An aluminium motor housing is cast round this ring, which gives the front ball bearing a seat that stays tight when the motor warms by 60 K. The bearing is 35 mm outside and 11 mm wide, goes in from the front, and has its front face 8.5 mm behind the mounting face; its outer ring's end faces reach in to 30 mm diameter. It carries 230 N radially and a steady 90 N forwards, and must be held both ways. The ring starts flush with the housing's pilot, 2 mm in front of the mounting face. The rotor begins 23 mm behind that face, and the casting round the ring is 47 mm across. We need 3,000 a year.

Steel expands like the bearing. A bare aluminium seat would open by about 10e-6 × 35 × 60 = 0.021 mm. C45 tube, turned, gives a ring 41 mm outside and 23.5 mm long, with a 3 mm wall round the 35 mm seat.

A lip 2 mm thick stops the bearing at the rear. Its 30.5 mm bore lets it touch the outer ring only. In front, a groove 37 mm across and 1.6 mm wide takes a standard 35 × 1.5 mm circlip, which bears the 90 N; 2 mm of wall remains outside it. The bore runs open to the front, where a 0.3 mm chamfer leads the bearing in.

Outside, a groove 3 mm wide and 0.7 mm deep fills with aluminium and locks the ring lengthwise. At 90 N its flank sees only about 90 / (π × 40.3 × 0.7) = 1 MPa.

CAD program (CadQuery, mm):

```python
"""Bearing liner."""

import cadquery as cq

PILOT_H = 2
EDGE_BREAK = 0.3
FRONT_BEARING = (15, 35, 11, 21.4)  # 6202-2Z/C3
FRONT_BEARING_Z = 8.5
LINER_D = 41
LINER_LIP, LINER_LIP_D = 2, 30.5
LINER_END_Z = FRONT_BEARING_Z + FRONT_BEARING[2] + LINER_LIP
ANCHOR_D, ANCHOR_W, ANCHOR_Z = 39.6, 3, 1.5  # the groove that the casting fills
CLIP_GROOVE_D = 37
CLIP_GROOVE_W = 1.6


def turned(*points):
    """A round piece, from its half section through (diameter, z) points."""
    section = cq.Workplane("XZ").polyline([(d / 2, z) for d, z in points]).close()
    return section.revolve(360, (0, 0, 0), (0, 1, 0))


def band(outside, bore, z0, z1):
    """A plain ring."""
    return turned((bore, z0), (outside, z0), (outside, z1), (bore, z1))


seat = FRONT_BEARING[1]
liner = (
    band(LINER_D, seat, -PILOT_H, LINER_END_Z)
    .union(band(seat, LINER_LIP_D, LINER_END_Z - LINER_LIP, LINER_END_Z))
    .cut(band(CLIP_GROOVE_D, 0, FRONT_BEARING_Z - CLIP_GROOVE_W, FRONT_BEARING_Z))
    .cut(band(LINER_D, ANCHOR_D, ANCHOR_Z, ANCHOR_Z + ANCHOR_W))
    .faces("<Z")
    .edges(cq.selectors.RadiusNthSelector(0))
    .chamfer(EDGE_BREAK)
)

result = liner
```
